For common divisions, users of a dividing head want to turn the work by hand and drop a pin into one of 24 equal places. The plate for this turns with the spindle. Lengths are forward from the spindle's flange face.

- The spindle centres the plate on a 47.98 mm diameter. The flange has three M4 threads on a 59 mm circle.
- The chuck's backplate, with a 56 mm hub, seats at 9 mm.
- A hardened pin comes from behind, 49 mm from the spindle line. Its tip is 5.1 mm across, grows by 1 mm in 5, and should enter 4.5 mm.
- A fixed pointer at the plate's back edge must also read single degrees.
- With the head tilted fully down, the base leaves room for 110.9 mm across.
- If the spindle lock is left open, the pin takes the full 20 N m.
- Coolant, chips, hand oiling.
- 1,500 a year.

Twenty-four holes on a 98 mm circle give the places. Each is 6 mm across, which is the pin's size 4.5 mm behind its tip, so the taper seats on the hole's back edge without play. That edge stays sharp, and only the front is countersunk. At 49 mm radius the 20 N m comes to 20 / 0.049 = 410 N on one hole, with 6.8 mm of steel between neighbours.

The plate is 110 mm across. That leaves 3 mm outside the holes and still clears the base. Degree lines then stand 0.96 mm apart on the rim. They start at the back edge, where the pointer is, and are 2, 3 and 4 mm long for one, five and ten degrees.

It is 8 mm thick, which leaves 1 mm to the backplate's hub. The hub partly covers the three screws, so they are countersunk below the face.

C45 steel is turned with a 48 mm bore that locates on the spindle, then drilled and engraved.

CAD program (CadQuery, mm):

```python
"""Direct plate."""

from math import cos, radians, sin
import cadquery as cq

EDGE = 0.5
CLEAR = {4: 4.5, 5: 5.5, 6: 6.6, 8: 9, 10: 10.5}  # clearance holes, ISO 273
COUNTERSINK = 9.4
DIAL_D = 110
DIAL_T = 8
DIAL_BORE = 48
DIAL_SCREWS_R = 29.5
DIAL_HOLES, DIAL_HOLES_R, DIAL_HOLE_D = 24, 49, 6
DIAL_TICKS = (2, 3, 4)
DIAL_TICK_D, DIAL_TICK_DEPTH = 1, 0.06  # round-bottomed lines


def polar(r, angle):
    return r * cos(radians(angle)), r * sin(radians(angle))


def tick_length(degree, lengths):
    return lengths[(degree % 5 == 0) + (degree % 10 == 0)]


plate = (
    cq.Workplane("XY")
    .circle(DIAL_D / 2)
    .circle(DIAL_BORE / 2)
    .extrude(DIAL_T)
    .faces(">Z").edges(cq.selectors.RadiusNthSelector(-1)).chamfer(EDGE)
    .faces("<Z").edges(cq.selectors.RadiusNthSelector(0)).chamfer(EDGE)
)
plate = (
    plate.faces(">Z").workplane(origin=(0, 0, 0))
    .polarArray(DIAL_HOLES_R, 0, 360, DIAL_HOLES)
    .cskHole(DIAL_HOLE_D, DIAL_HOLE_D + 2 * EDGE, 90)
    .polarArray(DIAL_SCREWS_R, 0, 360, 3)
    .cskHole(CLEAR[4], COUNTERSINK, 90)
)

tick = cq.Solid.makeCylinder(DIAL_TICK_D / 2, DIAL_T, cq.Vector(0, 0, -DIAL_T))
plate = (
    plate.copyWorkplane(cq.Workplane("XY"))
    .pushPoints([(*polar((DIAL_D + DIAL_TICK_D) / 2 - DIAL_TICK_DEPTH, a), tick_length(a, DIAL_TICKS)) for a in range(360)])
    .cutEach(lambda loc: tick.moved(loc), True)
)

result = plate
```
